Base and arm of a bench microscope, holding lamp, focus drive, objectives and viewing head in line. Datum: optical axis x = y = 0, bench z = 0, y away from the user.

- Feet: M4 at (±28, -32), (±68, 160); bottom plate's top z 11.5, its rear panel 92 mm wide, to z 50
- Lamp: M35 x 1.5, z 55.5
- Protective earth, as the base houses mains parts: M4 from below at (-45, 92), seat z 28
- Focus guide: 50 x 100 mm, back y 79; M4 at x ±9, z 65 and 151
- Worm bearings: axis y 95, z 102; flanges x ±29.2; pilots 24 mm left, 16 mm right
- Nosepiece: 55 mm disc under (0, 11.4, 226.7), axis leaning 20° to the user; three M3
- Head: 56 mm socket, rim z 250; three M4 at z 246
- Cover behind the arm: 3 mm, ten M3
- Finger room: 50 mm knobs reach x ±69
- Loads: 35 N on the stage; 1 N tap on the screen, up to z 597
- Instrument at most 6.5 kg; 2,000 a year

Guide, nosepiece and head all hang on this part, so whatever it bends is lost focus. A tap at the top of the screen puts 1 x (597 - 250) = 347 N mm on the head's seat.

Base and arm are one die-casting in aluminium A380, with no joint between the seats of guide and nosepiece. Iron with equal walls would weigh about 2.6 times as much, and 2,000 a year carry the tool.

Walls are about 4 mm. The base is cored from below and the arm from its back, and the walls have draft so that the cores draw. An open channel twists easily, so the arm has ten bosses for the cover, which closes it to a box, and two webs inside. At the two front cover holes, at (±19, 36), the metal is only about 5 mm thick, so blind holes drilled 7.5 mm deep like the other eight would break out under the arm, behind the nosepiece. These two are therefore tapped right through, and closed with M3 x 8 screws set in thread sealant: under the 3 mm cover these reach 5 mm, about level with the face.

The guide touches only four pads, about 10 mm across and 0.5 mm proud. They are machined level, so its screws don't bow it. Bearing seats, head socket and lamp thread are machined too. Hollows on both sides of the column leave room for fingers at the knobs.

The model, in build123d:

```python
"""Stand."""

from functools import cache
from math import copysign, cos, radians, sin, tan
from build123d import *

CUT, KEEP = Mode.SUBTRACT, Mode.INTERSECT
UP = (0, 0, 1)
DOWN = (0, 0, -1)
RIGHT = (1, 0, 0)
FORE = (0, -1, 0)
AFT = (0, 1, 0)
PITCH, CLEAR = {2: 0.4, 2.5: 0.45, 3: 0.5, 4: 0.7}, {2: 2.4, 2.5: 2.9, 3: 3.4, 4: 4.5}
WALL, BASE_Z, SEAT_Z = 4, 10, 250
NOSE_R, NOSE_Y, SHOULDER_Z, DECK_Z = 42, -25, 50, 55.5
COLUMN_X, COLUMN_Y, COLUMN_Z = 29.5, 70.5, 162
NECK_R, SOCKET_D, SOCKET_Z, BOWL_Z, CLAMP_Z, LUG_ANGLES = 33.5, 56, 239.5, 243, 246, (150, 210)
TRUNK = [(-31, 6, 181, 6, 39.5, 90, 0.48, 12, 38), (-31, 26, 176.5, 26, 39, 86, 0.48, 12, 35), (-27, 46, 172, 46, 38.5, 80, 0.48, 12, 32),
         (-12, 66, 167, 66, 38.5, 72, 0.48, 12, 28), (14, 86, 162, 86, 38.5, 63, 0.46, 11, 23), (44, 106, 157, 106, 38, 54, 0.44, 10, 19),
         (73, 126, 152, 126, 35.5, 46, 0.42, 9, 15), (96, 145, 147, 146, 33, 39.5, 0.42, 8, 12), (106, 162, 140, 168, 31, 34, 0.45, 7, 9),
         (105, 179, 127, 191, 30.5, 31.5, 0.5, 7, 7), (96, 197, 112, 211, 30.5, 31, 0.5, 6.5, 6.5), (81, 215, 93, 230, 30.5, 31, 0.5, 6, 6),
         (62, 229, 68, 244, 30.5, 31, 0.5, 5, 5), (42, 237, 44, 249, 30.5, 31, 0.5, 4.5, 4.5), (24, 238, 24, 249.5, 30.5, 31, 0.5, 4.5, 4.5),
         (6, 238, 6, 249.5, 30.5, 31, 0.5, 4.5, 4.5)]
SCOOP = [(26, 113, 53, 14), (33, 126, 48.5, 14), (46, 133, 45, 14), (66, 136, 42, 13), (96, 138, 38, 12)]  # x, back wall's y, floor's z, radius
GRIP_RIBS = [(106.2, 177), (102.4, 187), (97.2, 196.5), (90.8, 205.5), (83.2, 213.8)]
HATCH_X, HATCH_Y, HATCH_Z, CORE_JOINT = 26, (25, 135), (178, 280), 170  # opening in the arm's back, for the core
COVER_T, HATCH_SCREWS = 3, [(x, y, z) for x in (-19, 19) for y, z in ((36, 243.5), (62, 239.5), (82, 229.5), (102, 212), (120, 188.5))]
FEET = [(side * x, y) for x, y in ((28, -32), (68, 160)) for side in (-1, 1)]
SHEET = 1.5
PANEL_X = 46
PANEL_Y = 171
PANEL_Z = 50
FLOOR_Z = BASE_Z + SHEET
STAND_EARTH = (-45, 92, 28)
BASE_BOSSES = [(x, y, FLOOR_Z) for x, y in FEET] + [STAND_EARTH]
COLLECTOR_THREAD = (35, 1.5)
GUIDE_X = 25
GUIDE_BACK = 79
GUIDE_Z = (58, 158)
GUIDE_SCREWS = [(x, z) for x in (-9, 9) for z in (65, 151)]
GUIDE_PAD_D, GUIDE_PAD_H = 10, 0.5
FOCUS_Y = 95
FOCUS_Z = 102
WORM_MODULE = 1
WORM_D = 12
WHEEL_TEETH = 18
WHEEL_Z = FOCUS_Z + (WORM_D + WORM_MODULE * WHEEL_TEETH) / 2
BEARING_X = COLUMN_X - 0.3
BEARINGS = {-1: (24, 43, 19), 1: (16, 31, 13)}  # the worm's bearings, by side: pilot, flange, radius of the two screws
TILT = 20
PORT_R = 18
PORT_DROP = 16
OBJECTIVE_Z = 205.5
NOSEPIECE = Pos(0, 0, OBJECTIVE_Z) * Rot(TILT, 0, 0) * Pos(0, PORT_R, PORT_DROP)
DISH_SCREWS = [(-18, 0), (18, 0), (0, 13)]


def at(point, way=UP, x=None):
    """A place whose z axis points along way."""
    return Location(Plane(origin=point, x_dir=x, z_dir=way))


def polar(r, angle, *z):
    return (r * cos(radians(angle)), r * sin(radians(angle)), *z)


def block(x0, x1, y0, y1, z0, z1):
    return Solid.make_box(x1 - x0, y1 - y0, z1 - z0, Plane((x0, y0, z0)))


def rod(d, length, start=(0, 0, 0), way=UP, draft=0):
    """A round bar or hole from start along way; with draft it widens as it goes."""
    plane = Plane(origin=start, z_dir=way)
    return Solid.make_cone(d / 2, d / 2 + length * tan(radians(draft)), length, plane) if draft else Solid.make_cylinder(d / 2, length, plane)


def pad(w, h, r, z0, z1, draft=0, centre=(0, 0)):
    """A rounded rectangle, w x h at z0, that narrows by its draft toward z1."""
    lean = abs(z1 - z0) * tan(radians(draft))
    with BuildPart() as part:
        for z, less in ((z0, 0), (z1, lean)):
            with BuildSketch(Plane((*centre, z))):
                RectangleRounded(w - 2 * less, h - 2 * less, r - less)
        loft(ruled=True) if draft else extrude(part.pending_faces[0], z1 - z0)
    return part.part


def tapped(d, depth, start, way):
    """A blind metric thread and the drilled hole below it."""
    return rod(d, depth, start, way) + rod(d - PITCH[d], depth + 3 * PITCH[d], start, way)


def turned(*outline, edge=0.25):
    """Revolves an outline of (diameter, z) about z, and breaks its square outside edges."""
    p = [Vector(d / 2, z) for d, z in outline]
    sense, points = sum(a.cross(b).Z for a, b in zip(p, p[1:] + p[:1])), []
    for a, b, c in zip(p[-1:] + p, p, p[1:] + p[:1]):
        u, v = (b - a).normalized(), (c - b).normalized()
        square = edge and b.X and u.cross(v).Z * sense > 0 and abs(u.dot(v)) < 0.1 and min((b - a).length, (c - b).length) > 2.2 * edge
        points += [b - u * edge, b + v * edge] if square else [b]
    with BuildPart() as part:
        with BuildSketch(Plane.XZ):
            Polygon(*points, align=None)
        revolve(axis=Axis.Z)
    return part.part


def ring(row, front, side, back):
    """One section of the trunk, drawn in by the three walls; front and back are crowned for draft."""
    yf, zf, yb, zb, a, b, flare, rf, rb = row
    start, run = Vector(0, yf, zf), Vector(0, yb - yf, zb - zf)
    v0, v1 = front, run.length - back
    a, b, rf, rb = a - side, b - side, max(rf - max(side, front), 0.8), max(rb - max(side, back), 0.8)
    e, f = v0 + 0.03 * (a - rf), v1 - 0.03 * (b - rb)
    mid = min(max(flare * run.length, e + rf + 0.1), f - rb - 0.1)
    half = [[(a - rf, e), (a, e + 0.03 * rf), (a, e + rf)], [(a, e + rf), (a, mid), (b, mid), (b, f - rb)], [(b, f - rb), (b, f - 0.03 * rb), (b - rb, f)]]
    crown = lambda u, v, top: [(-u, v), (-0.1 * u, 0.9 * top + 0.1 * v), (0, top), (0.1 * u, 0.9 * top + 0.1 * v), (u, v)]
    curves = [crown(a - rf, e, v0), *half, crown(b - rb, f, v1)[::-1], *([(-u, v) for u, v in c[::-1]] for c in half[::-1])]
    return Wire([Edge.make_bezier(*(start + run.normalized() * v + Vector(u, 0, 0) for u, v in c)) for c in curves])


@cache
def trunk(front=0, side=0, back=0):
    return Solid.make_loft([ring(row, front, side, back) for row in TRUNK])


def scoops(wall):
    """The hollows for the hands beside the column; their floors sink toward the front."""
    wires = []
    for x, y, z, r in SCOOP:
        x, y, z, lean = x - 0.6 * wall, y + 0.65 * wall, z - 0.85 * wall, (1.3, 1.2, 0.9) if wall else (-32, -1.5, -1)
        p = [(x - 0.002 * wall * (w - z), v, w) for v, w in ((y + lean[0], 172), (y + lean[1], 160), (y + lean[2], 135), (y, z + r), (y, z), (y - r, z + 0.5), (70, z + 3), (15, z + 3), (-45, z - 42), (-45, 172))]
        wires.append(Wire([Edge.make_bezier(p[0], p[1], p[2], p[2], p[3]), Edge.make_bezier(*p[3:6]), Edge.make_bezier(*p[5:9]), Edge.make_line(*p[8:]), Edge.make_line(p[9], p[0])]))
    right = Solid.make_loft(wires)
    return right, right.mirror(Plane.YZ), block(wall / 2 - 27, 27 - wall / 2, -60, 100 + wall, 40 - wall, 172)


def crowned(half, y0, y1, z0, z1):  # draft on the deck and the column
    """A block whose top falls 1.5 degrees to each side."""
    eave = z1 - half * tan(radians(1.5))
    roof = Edge.make_bezier((-half, y0, eave), (-half / 20, y0, z1), (0, y0, z1), (half / 20, y0, z1), (half, y0, eave))
    rest = Wire.make_polygon([(half, y0, eave), (half, y0, z0), (-half, y0, z0), (-half, y0, eave)], close=False)
    return Solid.extrude(Face(Wire([roof, *rest.edges()])), (0, y1 - y0, 0))


def deck(inset, top, edge, end=130):
    """The round nose, and the ledge that runs back from it along the column."""
    x, y = polar(NOSE_R - inset, 2)
    back = x - (end - NOSE_Y - y) * tan(radians(2))
    with BuildPart() as part:
        with BuildSketch(Plane.XY.offset(BASE_Z - 5)):
            with BuildLine():
                ThreePointArc((-x, NOSE_Y + y), (0, NOSE_Y - NOSE_R + inset), (x, NOSE_Y + y))
                Polyline((x, NOSE_Y + y), (back, end), (-back, end), (-x, NOSE_Y + y))
            make_face()
        extrude(amount=top, taper=1)
        add(crowned(50, -80, 150, 0, top), mode=KEEP)
        fillet([e for e in part.faces().sort_by(Axis.Z)[-1].edges() if e.center().Y < end - 5], edge)
    return part.part


@cache
def stand_body():
    column = crowned(COLUMN_X, COLUMN_Y - 2, 123, 30, COLUMN_Z)
    column = column.fillet(4, [e for e in column.edges().filter_by(Axis.Y) if e.center().Z > 100])
    column &= Rot(90, 0, 0) * crowned(40, 0, 200, -150, -COLUMN_Y)
    neck = Solid.make_loft([Wire.make_circle(NECK_R, Plane.XY.offset(SEAT_Z)), Wire.make_circle(NECK_R, Plane.XY.offset(240)), NOSEPIECE * Wire.make_circle(30)], True)
    rib = turned((0, -24), (1.5, -23), (4, 0), (1.5, 23), (0, 24))
    with BuildPart() as part:
        add(trunk())
        add(scoops(0), mode=CUT)
        for feature in (deck(0, SHOULDER_Z, 4), deck(4.5, DECK_Z, 3, 128), column, neck, [at((0, y, z), RIGHT) * rib for y, z in GRIP_RIBS]):
            add(feature)
        split(bisect_by=Plane.XY.offset(BASE_Z))
    return part.part


@cache
def base_room():
    """The hollow of base and column, with the notch for the rear panel."""
    bosses = [rod(8, 50, foot, UP, 1) for foot in BASE_BOSSES] + [rod(43, 8, (0, 0, DECK_Z - 6.5), UP, 3)]
    with BuildPart() as part:
        add(trunk(WALL, WALL, WALL))
        add([*scoops(WALL), block(-99, 99, -99, 199, CORE_JOINT, 300)], mode=CUT)
        add(deck(3.5, SHOULDER_Z - 3.5, 2))
        add(deck(8.5, DECK_Z - 3.5, 2, 128))
        add(pad(51, 53, 4, 20, COLUMN_Z - WALL - 0.5, 0.8, (0, GUIDE_BACK + 3.5 + 26.5)))
        add(pad(2 * PANEL_X + 2.5, 40, 2, BASE_Z - 4, PANEL_Z + 0.5, 1, (0, PANEL_Y + 5)))
        add(bosses, mode=CUT)
    return part.part


def hatch(gap=0):
    """Upright room for the opening, from the neck to a ledge at its lower end."""
    (a, b), (ledge, top), w = HATCH_Y, HATCH_Z, 2 * (HATCH_X - gap)
    neck = rod(2 * (NECK_R - 0.7 + gap), 60, (0, 0, top + 1), DOWN, 0.7)
    return pad(w, b - a - 2 * gap, 4 - gap, top, CORE_JOINT - 2, 0.7, (0, (a + b) / 2)) + pad(w, 30, 4, top, ledge + gap, 0.7, (0, b)) - neck


@cache
def arm_room():
    bosses = [pad(16, 8, 3.9, z, CORE_JOINT - 5, -1, (x + copysign(4, x), y)) for x, y, z in HATCH_SCREWS]
    webs = [pad(3, 80, 1, SEAT_Z, 190, -1, (x, 60)) & trunk(0, 0, COVER_T + 0.5) for x in (-7, 7)]
    return (hatch() & trunk(WALL, 0, -8)).cut(*bosses, *webs)


@cache
def neck_room():
    bowl = Solid.make_loft([Wire.make_circle(28.5, Plane.XY.offset(BOWL_Z)), NOSEPIECE * Wire.make_circle(26, Plane.XY.offset(WALL))], True)
    return (bowl & rod(SOCKET_D - 2, 40, (0, 0, BOWL_Z), DOWN, -1.5)) + rod(18, 26, (0, 0, BOWL_Z - 6), DOWN, -1.5)


@cache
def guide_room(stock=0):
    """The recess for the focus guide, its pads with their stock, and the window for its gears."""
    face = Plane.XZ.location
    recess = pad(2 * GUIDE_X + 1, GUIDE_Z[1] - GUIDE_Z[0] + 1, 1, -COLUMN_Y + 1, -GUIDE_BACK - GUIDE_PAD_H, 1.5, (0, sum(GUIDE_Z) / 2))
    pads = [rod(GUIDE_PAD_D, 1 + stock, (x, GUIDE_BACK + 1, z), FORE, -5) for x, z in GUIDE_SCREWS]
    return face * recess + face * pad(36, 56, 3, -GUIDE_BACK + 1, -GUIDE_BACK - 8, 2, (2.5, WHEEL_Z)) - pads


@cache
def stand_shell():
    with BuildPart() as part:
        add(stand_body())
        for room in (base_room(), arm_room(), neck_room(), guide_room()):
            add(room, mode=CUT)
    return part.part


with BuildPart() as part:
    add(stand_shell())
    add([rod(SOCKET_D, 12, (0, 0, SOCKET_Z)), rod(COLLECTOR_THREAD[0], 12, (0, 0, DECK_Z - 10))], mode=CUT)
    for side, (pilot, flange, r) in BEARINGS.items():
        seat = at((side * BEARING_X, FOCUS_Y, FOCUS_Z), (side, 0, 0), UP)
        add([seat * cut for cut in (rod(flange + 1, 2), rod(pilot, 8, way=DOWN), *(rod(2.5, 6, (x, 0, 0), DOWN) for x in (-r, r)))], mode=CUT)
    add([rod(4, 14, polar(26, a, CLAMP_Z), polar(1, a, 0)) for a in (0, *LUG_ANGLES)], mode=CUT)
    add([NOSEPIECE * rod(CLEAR[3], WALL + 2, (x, y, -1)) for x, y in DISH_SCREWS], mode=CUT)
    add([rod(4, 7, (x, GUIDE_BACK - 1, z), AFT) for x, z in GUIDE_SCREWS], mode=CUT)
    add([tapped(4, 10, foot, UP) for foot in BASE_BOSSES], mode=CUT)
    # The arm is too thin for blind holes at the front two cover screws: tapped right through, and closed by the screws in sealant
    add([rod(3, 8, seat, DOWN) if seat[1] < 40 else tapped(3, 6, seat, DOWN) for seat in HATCH_SCREWS], mode=CUT)

result = part.part
```
